Background: a small servo motor's rotor has two stacks of thin sheets, each 15 mm long, with eight magnets round each stack. One sheet shape must serve both stacks.

Measured from the shaft's axis:
- Shaft: seat 16.05 in diameter; the stacks are pressed on and pass 2.5 N m to it.
- Magnets: curved inside to radius 12.43, 41° wide, 0.7 thick at their edges, one every 45°. They are glued on and need even spacing.
- Press: holds each stack on two opposite pins, made for 1.6 mm holes, at radius 10.2. The pins and the shaft don't turn between stacks, yet the second stack must end up 7.5° round from the first, against cogging.
- The sheets carry the magnets' flux, which turns with them and so stays steady, but for a ripple as the stator's teeth pass; speed is up to 6000 rpm.
- Volume: 1.2 million sheets a year.

At 1.2 million a year the sheet is stamped, holes, bore and rim at one station of a compound die, from 0.5 mm M400-50A. Thirty sheets make a 15 mm stack.

The 16 mm bore grips the 16.05 seat. The rim is 24.8 across, which leaves 0.03 for glue under the magnets.

Eight ribs space them. Between two magnets, 4° at radius 12.43 is 0.87 mm, so a rib 0.8 wide fits. It stands 0.5 high, below the magnets' 0.7 edges.

Four holes solve the skew. They form two opposite pairs, 82.5° apart. The first stack goes on the pins by one pair and the second by the other. Since the magnets repeat every 45°, a turn of 82.5° looks like 7.5°. Each hole keeps 1.4 mm of steel to bore and rim.

CAD program (build123d, mm):

```python
"""Rotor lamination."""

import math
from build123d import *

SHEET = 0.5
POLES = 8
SKEW = 7.5
ROTOR_CORE = 24.8
ROTOR_BORE = 16
ROTOR_RIB_W = 0.8
ROTOR_RIB_H = 0.5
SKEW_HOLE, SKEW_HOLE_R = 1.6, 10.2  # for the two pins of the press


def polar(radius, degrees):
    return radius * math.cos(math.radians(degrees)), radius * math.sin(math.radians(degrees))


def circle_spots(radius, count, first=0):
    return [polar(radius, first + 360 * k / count) for k in range(count)]


def skew_holes():
    """Two pairs: the first stack goes on the press's pins by one pair and the second by the other, which turns it by the skew."""
    return [spot for first in (SKEW / 2, 90 - SKEW / 2) for spot in circle_spots(SKEW_HOLE_R, 2, first)]


with BuildPart() as lamination:
    with BuildSketch():
        Circle(ROTOR_CORE / 2)
        with PolarLocations(ROTOR_CORE / 2, POLES, 180 / POLES):  # ribs that space the magnets
            RectangleRounded(2 * ROTOR_RIB_H, ROTOR_RIB_W, SHEET / 2)
        Circle(ROTOR_BORE / 2, mode=Mode.SUBTRACT)
        with Locations(*skew_holes()):
            Circle(SKEW_HOLE / 2, mode=Mode.SUBTRACT)
    extrude(amount=SHEET)

result = lamination.part
```
